- Purpose: clamp the outer rings of a pair of 606 ball bearings in their housing, behind a ball screw that pushes with up to 74 N.
- Datum: rear face of the outer ring, z = 0. The ring is 17 mm outside. Shield and inner ring must stay untouched.
- The housing is threaded M18 x 0.75 from z 0.6 to its end at z 3.9.
- A thin lock nut, 11.6 mm over its corners, turns with the screw from z 0.95 to 3.95, inside this piece.
- A pulley flange 18 mm across turns at z 4.9.
- It is put in and taken out from behind, with the lock nut in place.
- Greased, indoors; 3,000 a year.

The lock nut takes up the middle, so this must be a threaded ring with a tool grip on its rear face. I turn it from 6061 bar, the load being small.

The bore is 14 mm. That leaves 1.2 mm round the nut's corners, and a 2 mm wall to the top of the thread. A 0.5 mm lead-in brings the front face down to 17 mm outside, so it presses on the outer ring over a band about 1.2 mm wide, inside that ring's own chamfer.

At 4 mm long the ring uses the housing's whole thread, stands 0.1 mm out of it and stays 0.9 mm clear of the pulley's flange. The thread runs its full length, with no head.

There is no room for a hexagon, and the nut blocks a key from inside. Four slots, 2.5 mm wide and 1.2 mm deep, are milled across the rear face for a pin socket that passes over the nut.

CAD program (FreeCAD, mm):

```python
"""Bearing retainer."""

import FreeCAD as App
import Part
from FreeCAD import Vector

LEAD_IN = 0.5

SEAT_D = 26
HOUSING_BORE = 14
RETAINER_THREAD = 18
RETAINER_L = 4
SPANNER_SLOT = (2.5, 1.2)


def section(points):
    """Half section of a turned piece, from (radius, z) points."""
    outline = [Vector(r, 0, z) for r, z in points]
    return Part.Face(Part.makePolygon(outline + outline[:1]))


def spanner_slots(z):
    """Four slots for a pin socket, in an end face at z."""
    width, depth = SPANNER_SLOT
    along_x = Part.makeBox(SEAT_D, width, depth, Vector(-SEAT_D / 2, -width / 2, z - depth))
    along_y = Part.makeBox(width, SEAT_D, depth, Vector(-width / 2, -SEAT_D / 2, z - depth))
    return along_x.fuse(along_y).removeSplitter()


retainer = section([
    (HOUSING_BORE / 2, 0),
    (RETAINER_THREAD / 2 - LEAD_IN, 0),
    (RETAINER_THREAD / 2, LEAD_IN),
    (RETAINER_THREAD / 2, RETAINER_L),
    (HOUSING_BORE / 2, RETAINER_L),
]).revolve(Vector(0, 0, 0), Vector(0, 0, 1), 360)
retainer = retainer.cut(spanner_slots(RETAINER_L)).removeSplitter()

result = retainer
Part.show(result)
```
